- Carries two brush motors side by side in a floor scrubber and presses the brushes down by weight alone. The whole deck should weigh about 22 kg; everything else on it comes to about 15.
- Datum: the middle between the brushes; x rearward.
- Brushes: 258 mm across, centres at y = ±131, under the plate.
- Motors: on top at the same centres, 100 mm square flanges with four M8 screws on an 80 mm square, and a 40 mm boss that reaches 4 mm down.
- Water: an M10 nozzle 72 mm ahead of each brush centre.
- Suspension: two upright lugs, 5 mm thick and 30 mm wide, welded on at x = 40, inner faces 44 mm apart. Each has a tenon at its foot, 22 mm wide and 6 mm long.
- A rubber curtain hangs round three quarters of each brush, open toward the other brush, and must clear the bristles by 8 mm.
- Soaked in detergent daily. 2,000 a year.

About 7 kg are wanted here, so the plate is also the ballast: 8 mm stainless 304 weighs 7.3 kg in this outline. The thickness also gives the M8 motor screws a full 8 mm of thread in the plate, with no nuts underneath. It is laser-cut and tapped, and needs no coat in the wet.

The outline follows the brushes: two discs of 137 mm radius, which is the bristles' 129 plus the 8 mm for the curtains. These glue straight onto the rim. The discs alone would meet in a neck only 80 mm wide, just where the lugs hold the deck. A bridge 150 mm wide fills it, with 12 mm fillets.

A 42 mm hole clears each motor's boss. Two slots at x = 40 take the lugs' tenons, so they are in place before welding; the slots are a little wider than the lugs, and one flank locates them.

The model, in build123d:

```python
"""Deck plate."""

import math
from build123d import *

UP = (0, 0, 1)


def cos(a):
    return math.cos(math.radians(a))


def tan(a):
    return math.tan(math.radians(a))


def peg(start, way, d, length, draft=0.0):
    """A round boss or hole from start along way; it widens by the draft as it goes."""
    plane = Plane(start, z_dir=way)
    return Solid.make_cone(d / 2, d / 2 + length * tan(draft), length, plane) if draft else Solid.make_cylinder(d / 2, length, plane)


def pairs(*points):
    """Each point on the left and on the right."""
    return [(p[0], side * p[1], *p[2:]) for p in points for side in (-1, 1)]


def drill(points, way, d, depth):
    """Holes in the piece in hand, from each point along way."""
    add([peg(p, way, d, depth) for p in points], mode=Mode.SUBTRACT)


SHOULDER = 4
MORTISE_PLAY = 0.15
BRUSH_X = -215
BRUSH_Y = 131
MOTOR_HOLES = 80
NOZZLES = pairs((BRUSH_X - 72, BRUSH_Y))
LUG_W = {"shell": 18, "foot": 22, "door": 20, "catch": 24, "bracket": 30, "hanger": 26}


def mortise(x, y, width, t, plate, angle=0, spare=1):
    """In the sketch in hand, for a tenon t thick whose middle lies at x, y. Where the laser needs a wider slot, one flank locates it and the weld fills the rest."""
    across = max(t + 2 * MORTISE_PLAY, 0.72 * plate)
    with Locations(Pos(x, y) * Rot(0, 0, angle) * Pos(0, spare * (across / 2 - t / 2 - MORTISE_PLAY))):
        Rectangle(width + 2 * MORTISE_PLAY, across, mode=Mode.SUBTRACT)


LIFT = 70
DECK_T = 8
DECK_R = 137
LINK_X = -274
LINK_L = 105
LINK_ANGLE = math.degrees(math.asin(LIFT / 2 / LINK_L))
DECK_PIN_X = LINK_X + LINK_L * cos(LINK_ANGLE)
LUG_Y = 22
LUG_T = 5
MOTOR_SCREWS = pairs((-MOTOR_HOLES / 2, MOTOR_HOLES / 2), (MOTOR_HOLES / 2, MOTOR_HOLES / 2))

with BuildPart() as plate:
    with BuildSketch() as outline:
        with Locations(pairs((0, BRUSH_Y))):
            Circle(DECK_R)
        with Locations((0, 0)):
            Rectangle(150, 2 * BRUSH_Y)
        fillet([v for v in outline.vertices() if abs(abs(v.X) - 75) < 0.01], 12)
        with Locations(pairs((0, BRUSH_Y))):
            Circle(21, mode=Mode.SUBTRACT)
        for side in (-1, 1):
            mortise(DECK_PIN_X - BRUSH_X, side * (LUG_Y + LUG_T / 2), LUG_W["bracket"] - 2 * SHOULDER, LUG_T, DECK_T, spare=-side)
    extrude(amount=DECK_T)
    drill([(x, y + side * BRUSH_Y, 0) for x, y in MOTOR_SCREWS for side in (-1, 1)], UP, 8, DECK_T)
    drill([(x - BRUSH_X, y, 0) for x, y in NOZZLES], UP, 10, DECK_T)

result = plate.part
```
